Springy rods form the roof of a drone's cage. Each rod end needs a seat on the guard ring that can be used again when the rod is replaced.

Take the origin on the ring's top, at the axis of a threaded M3 standoff below it.
- The rod is 2.5 mm thick and rises along +x at 32 degrees. Its line passes through the origin, and its end lies 16 mm up that line.
- It must slide in and out by hand; its own spring keeps it home.
- The ring is 1 mm thick, with a 3.2 mm hole at the origin and a 4.2 mm hole at x = -9 to fix the heading.
- A driver reaches the standoff's screw from straight above; the head is 5.7 mm wide.
- Thrust along the rod: about 6 N at rest, 35 N when one rod alone meets the roof.
- Wet, dusty air. 240 a year.

A sloping seat on a flat foot would be awkward to machine, while powder printing makes it directly. PA12 is tough and stands damp.

The foot is a 14 mm round pad, 4 mm thick, drawn out into a 7 mm heel. A 4 mm peg under the heel enters the ring by its full 1 mm, so one screw is enough and the rod cannot swing the socket round.

A cone rises along the rod's line, tapering from 8.5 to 4.9 mm across at 30 mm. The bore is 2.7 mm, 14 mm deep, with a 0.4 mm lead-in; it is drilled after printing, because a printed bore is too rough and uncertain for a sliding fit. At 35 N the rod's end presses with 35 / 4.9 mm² = 7 MPa. The thrust line meets the screw's axis at the ring, so it hardly tips the foot.

A 6.2 mm clearance above the pad lets the screw head and driver in.

CAD program (build123d, mm):

```python
"""Upper socket."""

import math
from functools import cache
from build123d import *

M3_LOOSE = 3.4  # printed pieces
LEAD_IN = 0.4
RING_T = 2
TOP_RING_T = 1
ROD_D, ROD_PLAY, ROD_SEAT = {"upper": 2.5, "lower": 3}, 0.2, 16
CAGES = {"upper": (32, 33, 136, 5.1), "lower": (39, 23, 137, 5.8)}
SOCKET_PAD_D, SOCKET_PAD_T, SOCKET_TO = 14, 4, 30
SOCKET_ROOT, SOCKET_MOUTH = 3, 1.2  # the wall round the rod's line
PEG_AT = 9
PEG_D = 4
HEEL_D = 7
UP, DOWN = (Align.CENTER, Align.CENTER, Align.MIN), (Align.CENTER, Align.CENTER, Align.MAX)


@cache
def seat(diameter, depth):
    """A blind hole with a lead-in, from z = 0 downward."""
    radius = diameter / 2
    with BuildPart() as hole:
        with BuildSketch(Plane.XZ):
            Polygon((0, 0), (0, -depth), (radius, -depth), (radius, -LEAD_IN), (radius + LEAD_IN, 0), align=None)
        revolve(axis=Axis.Z)
    return hole.part


def rod_socket(level):
    """The rod stands dry in it, and its own spring keeps it home."""
    slope, radius = CAGES[level][0], ROD_D[level] / 2
    bore = seat(ROD_D[level] + ROD_PLAY, SOCKET_TO - ROD_SEAT)
    tangent = 90 + math.degrees(math.asin((SOCKET_PAD_D - HEEL_D) / 2 / PEG_AT))
    with BuildPart() as socket:
        with BuildSketch():
            with BuildLine():
                pad, heel = CenterArc((0, 0), SOCKET_PAD_D / 2, -tangent, 2 * tangent), CenterArc((-PEG_AT, 0), HEEL_D / 2, tangent, 360 - 2 * tangent)
                Line(pad @ 1, heel @ 0)
                Line(heel @ 1, pad @ 0)
            make_face()
        extrude(amount=SOCKET_PAD_T, dir=(0, 0, 1))
        fillet(socket.edges().group_by(Axis.Z)[-1], 1.5)
        with Locations(Rot(0, 90 - slope, 0)):
            Cone(radius + SOCKET_ROOT, radius + SOCKET_MOUTH, SOCKET_TO, align=UP)
            with Locations((0, 0, SOCKET_TO)):
                add(bore, mode=Mode.SUBTRACT)
        split(bisect_by=Plane.XY)
        with Locations((-PEG_AT, 0)):
            Cylinder(PEG_D / 2, TOP_RING_T if level == "upper" else RING_T - 0.2, align=DOWN)
        chamfer(socket.edges().group_by(Axis.Z)[0], 0.2)
        with Locations((0, 0, SOCKET_PAD_T)):
            Cylinder(3.1, SOCKET_TO, align=UP, mode=Mode.SUBTRACT)
        Hole(M3_LOOSE / 2)
    return socket.part


@cache
def make_upper_socket():
    return rod_socket("upper")


result = make_upper_socket()
```
